Inside the nose of a small, fast aircraft, a deck holds the video transmitter above the other boards. Positions are from the body axis.

- Transmitter: 38 mm square, M3 holes on a 30.5 mm square, 15 g, on 3 mm nylon spacers on the front face.
- Radio receiver: 11 x 18 mm, taped to the middle of the rear face.
- Three posts, 5 mm across with M3 threads, support the deck at radius 31 mm, at 30, 150 and 270 degrees. The nose shell is screwed down over the same three points, and at each a half-round nest in it, 8.3 mm across and centred on the post, fits round the deck's edge.
- The nose passes up to 6 N of air load into each post through the deck, besides the screws' clamping.
- Acceleration reaches 76 m/s² along the axis.
- The shell's inner radius is 35.9 mm. Cooling air flows from front to rear past the deck.
- 200 a year, for outdoor use.

The transmitter weighs only 15 g, so at 76 m/s² it pulls with about 1.1 N. The clamped joints at the posts matter more, because a soft deck would creep there and let the nose screws go slack. I use 2 mm aluminium 7075-T6, drilled and routed from one side, then anodised, because this alloy corrodes easily outdoors.

The middle is a 39 mm square, just larger than the transmitter. Three lobes, 8 mm wide, reach out to the posts and end at radius 35 mm, inside the shell. Their round ends fit the nose's nests with 0.15 mm of play all round. The nose's load passes straight through each lobe into the post below, without bending the deck.

Between the transmitter's screws I cut both sides in to a waist of 24 mm. That opens a way for air and still leaves room for the 11 mm receiver. The cut stops 2.3 mm short of the screw holes.

The part in build123d (millimetres):

```python
"""Deck plate."""

import math
from build123d import *

ARM_ANGLES = (45, 135, 225, 315)
M3_CLOSE = 3.2
EDGE_R = 2
STACK_SQUARE = 30.5  # standard M3 pattern of FPV boards
POST_R = 31
POST_ANGLES = (30, 150, 270)
DECK_T, DECK_W, DECK_CORNER, DECK_LOBE, DECK_WAIST_X, DECK_WAIST_R = 2, 39, 4, 8, 12, 10


def polar(r, angle):
    return r * math.cos(math.radians(angle)), r * math.sin(math.radians(angle))


POSTS = [polar(POST_R, a) for a in POST_ANGLES]
STACK = [polar(STACK_SQUARE / math.sqrt(2), a) for a in ARM_ANGLES]


def deck_outline():
    with BuildSketch(mode=Mode.PRIVATE) as outline:
        RectangleRounded(DECK_W, DECK_W, DECK_CORNER)
        with Locations((0, DECK_W / 2 - DECK_LOBE / 2)):
            SlotCenterToCenter(2 * POSTS[0][0], DECK_LOBE)
        SlotCenterPoint((0, -POST_R / 2), (0, -POST_R), DECK_LOBE)
        with PolarLocations(DECK_WAIST_X + DECK_WAIST_R, 2):
            RectangleRounded(2 * DECK_WAIST_R, DECK_W - 2 * DECK_LOBE, DECK_WAIST_R / 2, mode=Mode.SUBTRACT)
        fillet([v for v in outline.vertices() if abs(abs(v.X) - DECK_W / 2) < 0.01 and abs(v.Y + DECK_W / 2 - DECK_LOBE) < 0.01], EDGE_R)
        fillet([v for v in outline.vertices() if abs(abs(v.X) - DECK_LOBE / 2) < 0.01 and abs(v.Y + DECK_W / 2) < 0.01], EDGE_R)
    return outline.sketch


with BuildPart() as deck:
    extrude(deck_outline(), DECK_T)
    with Locations((0, 0, DECK_T)), Locations(*STACK, *POSTS):
        Hole(M3_CLOSE / 2)

result = deck.part
```
